- Two of these, side by side, lift an arm that presses a roller against a pipe's crown.
- Datum: the arm's pivot axis.
- Sleeve on that axis: 6.94 mm across. Each spring has 13 mm of length on it.
- Arm: its web lies 6.5 mm above the axis when level and turns with the arm. The spring pushes it upward.
- Base: a fixed floor 8 mm below the axis, which ends 33 mm in front of it.
- The arm moves from 61° above the floor, on its stop, down to 10° when folded.
- Torque from each spring: at least 0.25 N m at 46°, at most 0.8 N m when folded, and still some at the stop.
- Folded, a 38 mm roller has its axis 49 mm in front of the pivot and 9 above it.
- Wet pipes. 800 pieces a year.

The web leaves a coil of at most 13 mm outside, and the sleeve needs room inside. I coil 1.8 mm stainless 301 wire to a mean diameter of 10 mm. That is 11.8 mm outside and 8.2 inside, and folding the arm winds it down to about 7.9, still free of the sleeve.

The 5.3 turns take 11.9 of the 13 mm. With the bending of the legs, the rate is 190,000 × 1.8⁴/(64 × 10 × 5.9) = 0.53 N m per radian. A preload of 20° leaves 0.18 N m at the stop, and gives 0.32 at 46° and 0.65 folded. The wire then sees about 1,300 MPa on the inside of the coil, high but below its strength of about 1,800.

The program draws the spring as fitted at the stop, with the preload already in it. The free coil must turn 20° less, 1,893° instead of 1,913°. Coiled as drawn, it would give nothing at the stop and only 0.14 N m at 46°.

The long leg, 39 mm, reaches past the floor's front edge and bears on it. It ends right at the folded roller, so it can be no longer. The short leg, 20 mm, lies under the web.

CAD program (build123d, mm):

```python
"""Torsion spring, drawn as fitted with the arm on its stop, wound up by 20°; free, its coil turns 20° less. Coiled about the z axis. The long leg leaves the coil at z = 0, toward -y."""

from math import asin, atan2, degrees, hypot, radians, sin
from build123d import *

PIVOT_H = 10
BASE_T, ARM_T = 2, 1.5  # each is bent to an inside radius of its thickness
BASE_FRONT = 33
ARM_ANGLE = 61
WEB_OUT = 8
WIRE_D, BASE_LEG = 1.8, 39
COIL_R = 5
COIL_PITCH = 1.9
COIL_TURNS = 5
ARM_LEG = 20
SPRING_COCK = 3.5
LEG_DROP = PIVOT_H - BASE_T - WIRE_D / 2
LEG_SLOPE = degrees(atan2(LEG_DROP, BASE_FRONT) - asin(COIL_R / hypot(BASE_FRONT, LEG_DROP)))
ARM_LEG_GAP = WEB_OUT - ARM_T - WIRE_D / 2 - COIL_R + COIL_TURNS * COIL_PITCH / 2 * sin(radians(SPRING_COCK))
ARM_LEG_RISE = degrees(asin(ARM_LEG_GAP / ARM_LEG))
COIL_ANGLE = 360 * COIL_TURNS + 180 - LEG_SLOPE - ARM_ANGLE - ARM_LEG_RISE
COIL_L = COIL_PITCH * COIL_ANGLE / 360

with BuildPart() as spring:
    with BuildLine() as coil:
        Helix(COIL_PITCH, COIL_L, COIL_R)
    with BuildSketch(Plane.XZ):
        with Locations((COIL_R, 0)):
            Circle(WIRE_D / 2)
    sweep(path=coil.line, is_frenet=True)
    for end, leg in zip(spring.faces().filter_by(GeomType.PLANE).sort_by(Axis.Z), (BASE_LEG, ARM_LEG)):
        extrude(end, amount=leg)

result = spring.part
```
